The ball of our cat robot stands on two driven wheels, and four splayed feet, one at each 45° corner, steady it. Design the leg, ideally one shape for all four.

From the ball's centre, r is outward and z up. The leg's axis points 41.6° below level. It plugs into a round collar of 9.95 mm bore that ends 48.7 mm along the axis and is open from 41.2. Inside, a level tongue has its underside at z=-26.8; a thread-forming screw, 2 mm thick and 8 mm long, comes down through its 1.5 mm at r=35.7. The foot covers a roller's fork centred at r=45.4, z=-40.3: a slice of a ball, 9.1 mm in radius and 4 mm thick, fitted from below and glued in. Keep 8 mm round its centre free for the roller. The slice always lies across the robot. The roller's pin, 2 mm thick and 16 mm long, lies along the slice, 0.6 mm below its centre; it is loose and must not escape. A hand leaning on the front can push 50 N up through one roller. 120,000 a year.

Four legs from one tool is the aim, and only the fork's direction stands in the way: seen from the leg it lies at 45° to one side or the other. Two crossed grooves, 4.1 mm wide, in the foot's inside take it either way.

The leg is moulded in ABS. The foot is a dome of 10.3 mm radius with a 2 mm skirt and a 1.8 mm wall. The skirt closes the ends of the pin's hole, so the pin stays in.

A 9.8 mm neck goes 6 mm into the collar. A level flat on its end is drawn up against the tongue by the screw, which also sets the leg's angle. Two cored slots leave a 3.8 mm web, so the neck sinks less as it cools. At the collar's mouth 50 N has a lever of 9 mm, or 450 N·mm. The web alone takes that at about 9 MPa. A single slide forms the neck's underside, end and slots.

The part in CadQuery (millimetres):

```python
"""Leg. The origin is the fork's centre, at r=45.4, z=-40.3 from the ball's centre; x runs outward and z up.
SEAM_Z and DOME_Z are the heights of the ball's and the fork's centres above the floor."""

from math import cos, radians, sin, sqrt, tan
import cadquery as cq

SEAM_Z = 50
PLAY, TAPER = 0.1, 0.6
PILOT_D = 1.6
PILOT_DEPTH = 7.4
LEG_DROP = 41.6
LEG_L = 60.7
COLLAR_END = 48.7
NECK_D = 9.8
NECK_END = COLLAR_END - 6
LEG_SEAT_Z = -26.8
LEG_SCREW_R = 35.7
NECK_WEB = 3.8
NECK_SLOT = 1.5
DOME_R, DOME_SKIRT, DOME_T = 10.3, 2, 1.8
FORK_R = 9.1
FORK_W = 4
FOOT_R, DOME_Z = LEG_L * cos(radians(LEG_DROP)), SEAM_Z - LEG_L * sin(radians(LEG_DROP))
NECK = cq.Plane(
    origin=(-FOOT_R, 0, SEAM_Z - DOME_Z),
    xDir=(0, 1, 0),
    normal=(cos(radians(LEG_DROP)), 0, -sin(radians(LEG_DROP))),
)


def post(d, root, tip, draft=TAPER):
    """A drafted boss or cored hole, d across at its tip."""
    h = abs(tip - root)
    cone = cq.Solid.makeCone(
        d / 2 + h * tan(radians(draft)), d / 2, h, cq.Vector(0, 0, root), cq.Vector(0, 0, tip - root)
    )
    return cq.Workplane(obj=cone)


def rib(plane, w, l, root, tip, draft=TAPER):
    """A drafted rib or pocket, w by l at its tip."""
    h = tip - root
    e = h * tan(radians(draft))
    return cq.Workplane(plane).workplane(offset=root).rect(w + 2 * e, l + 2 * e).extrude(h, taper=draft)


def lead_in(d, mouth, way, size=0.3):
    """The chamfer at the mouth of a hole that runs up (way 1) or down (-1)."""
    return post(d - 0.1, mouth, mouth + way * (size + 0.05), 45)


def pilot(mouth, way, depth=PILOT_DEPTH):
    hole = post(PILOT_D - 2 * depth * tan(radians(TAPER)), mouth, mouth + way * depth)
    return hole.union(lead_in(PILOT_D, mouth, way))


def dome(r, draft=1):
    return (
        cq.Workplane("XZ")
        .moveTo(0, -DOME_SKIRT)
        .lineTo(r + DOME_SKIRT * tan(radians(draft)), -DOME_SKIRT)
        .lineTo(r, 0)
        .threePointArc((r / sqrt(2), r / sqrt(2)), (0, r))
        .close()
        .revolve(360, (0, 0, 0), (0, 1, 0))
    )


def neck_hollows():
    """Two cored slots keep the neck's walls even."""
    plane = cq.Plane(origin=(0, 0, 9.1), xDir=(0, 0, -1), normal=(1, 0, 0))
    slot = rib(plane, 6, NECK_SLOT, -18, -6)
    y = (NECK_WEB + NECK_SLOT) / 2
    room = (
        cq.Workplane(NECK)
        .workplane(offset=NECK_END - 3)
        .center(0, -3.5)
        .rect(NECK_D, 10)
        .extrude(LEG_L - DOME_R - (NECK_END - 3))
    )
    return slot.translate((0, -y, 0)).union(slot.translate((0, y, 0))).intersect(room)


seat = SEAM_Z + LEG_SEAT_Z - DOME_Z

# the whole neck runs on into the collar, and a level flat on its end clocks it
neck = (
    cq.Workplane(NECK)
    .workplane(offset=NECK_END)
    .circle(NECK_D / 2)
    .extrude(LEG_L - DOME_R + 2 - NECK_END)
    .faces("<X")
    .edges()
    .chamfer(0.3)
    .cut(cq.Workplane("XY", origin=(0, 0, seat)).rect(60, 60).extrude(10))
)

# crossed grooves take the fork at any of the four corners
groove = rib("XY", 30, FORK_W + PLAY, -DOME_SKIRT, DOME_R)
grooves = groove.rotate((0, 0, 0), (0, 0, 1), 45).union(groove.rotate((0, 0, 0), (0, 0, 1), 135))
hollow = dome(FORK_R).intersect(grooves).union(dome(DOME_R - DOME_T))

leg = (
    dome(DOME_R, draft=0)
    .faces("<Z")
    .edges()
    .fillet(0.5)
    .union(neck)
    .cut(pilot(seat, -1).translate((LEG_SCREW_R - FOOT_R, 0, 0)))
    .cut(neck_hollows())
    .cut(hollow)
)

result = leg
```
